- Two-blade propeller of a pocket drone, turning anticlockwise seen from above.
- Lift: 0.20 N in hover at about 12,900 rpm, on 1.4 N mm; up to 16,000 rpm.
- Datum: the rotor axis, z 0 on the arm's centre line, in mm.
- Shaft: Ø1.0, plain, upper end at z 11.4. The owner pushes the propeller on and pulls it off by hand.
- Below: the arm's pod, whose top is at z 6.0.
- Beside: the body's flat side, 34.6 from the axis.
- Above, when the arm is stowed: the roof's edge, at z 12.8 over the hub and 11.8 over the blade's tip.
- Across it, when stowed: the blades of the same side's other propeller. The front arm lies 2.5 mm higher than the rear one, and its blades pass over the rear ones.
- It flies near faces and hits walls. It may bend or come off, but shouldn't splinter.
- 200,000 a year.

Hover power falls as the disc grows, so the blades go as far as the body allows: a tip radius of 33.4 mm clears its side by 1.2 mm.

I mould it in PP, because it bends on a wall or a finger where a stiffer plastic would break. Strength isn't the limit: with tips at 56 m/s the blade's own pull is only about 1.4 MPa, and bending by the lift adds a few more.

The chord is nearly 11 mm near the root and 7 mm near the tip. The pitch eases from 22° to 18°, since the outer blade moves faster, and the section is cambered. It is 0.8 mm thick and thins to a 0.3 mm trailing edge only over the last tenth of the chord, so the melt still fills it.

A stem of Ø2.5 reaches down to z 6.35, just above the pod, and gives the shaft 4.5 mm of grip. The bore is 0.95 mm, 0.05 tight, and stops on the shaft's end, which sets the height. The hub ends at z 12.2, under the roof's edge. PP relaxes, so the pull-off force has to be tested on aged pieces.

The part in CadQuery (millimetres):

```python
"""Propeller A."""

import cadquery as cq

SHAFT_D = 1.0
SHAFT_ENDS = (-5.1, 11.4)
PROP_PRESS = 0.05  # tight on the shaft's plain end; pulled off by hand
HUB_D, STEM_D, STEM_FOOT, HUB_TOP = 3.4, 2.5, 6.35, 12.2
BLADE_SECTION = [(0, 0.3), (0.1, 0.74), (0.28, 0.88), (0.5, 0.88), (0.72, 0.86), (0.92, 0.7), (1, 0.35)]
BLADE_ROOT_T = 1.3
BLADE = [(0, -2.6, 10.1, 2.6, 10.1, 0), (3, -2.8, 9.3, 2.8, 10.5, 0.3), (7.8, -7, 6.6, 2.9, 10.7, 0.75), (32.4, -3.6, 8.8, 3.1, 11, 0.45), (33.3, -2.8, 9.1, 2.3, 10.8, 0.25)]


def turned(points):
    """A profile (radius, z), turned about z."""
    return cq.Workplane("XZ").polyline(points).close().revolve(360, (0, 0, 0), (0, 1, 0))


def blade_stations(hand):
    """From tip to tip: points of the cambered middle line, each with its thickness. hand is 1 for anticlockwise."""
    one = []
    for r, c0, z0, c1, z1, camber in BLADE:
        thick = [t if r else (t + back) / 2 for (u, t), (v, back) in zip(BLADE_SECTION, BLADE_SECTION[::-1])]
        swell = BLADE_ROOT_T / max(thick) if r < HUB_D else 1
        one.append([(cq.Vector(r, hand * (c0 + u * (c1 - c0)), z0 + u * (z1 - z0) + 4 * u * (1 - u) * (camber + 0.01)), t * swell) for (u, _), t in zip(BLADE_SECTION, thick)])
    return [[(cq.Vector(-p.x, -p.y, p.z), t) for p, t in station[::-1]] for station in one[:0:-1]] + one


def blade_line(station, side=0):
    """A station's upper face (1), lower face (-1) or middle line."""
    return cq.Edge.makeSpline([p + cq.Vector(0, 0, side * t / 2) for p, t in station], parameters=[u for u, t in BLADE_SECTION])


hand = 1

sections = []
for station in blade_stations(hand):
    upper, lower = blade_line(station, 1), blade_line(station, -1)
    sections.append(
        cq.Wire.assembleEdges(
            [
                upper,
                cq.Edge.makeLine(upper.endPoint(), lower.endPoint()),
                lower,
                cq.Edge.makeLine(lower.startPoint(), upper.startPoint()),
            ]
        )
    )
level, r = BLADE[0][2], (SHAFT_D - PROP_PRESS) / 2

blades = cq.Workplane(obj=cq.Solid.makeLoft(sections, True))
hub = (
    cq.Workplane("XZ")
    .moveTo(HUB_D / 2, HUB_TOP - 1.1)
    .radiusArc((0.7, HUB_TOP), -1.2)
    .lineTo(0, HUB_TOP)
    .lineTo(0, STEM_FOOT)
    .lineTo(STEM_D / 2 - 0.04, STEM_FOOT)
    .lineTo(STEM_D / 2, level)
    .lineTo(HUB_D / 2, level)
    .close()
    .revolve(360, (0, 0, 0), (0, 1, 0))
)
bore = turned([(0, STEM_FOOT), (r + 0.2, STEM_FOOT), (r, STEM_FOOT + 0.4), (r, SHAFT_ENDS[1]), (0.3, SHAFT_ENDS[1]), (0.3, HUB_TOP), (0, HUB_TOP)])  # it stops on the shaft's end

result = blades.union(hub).cut(bore)
```
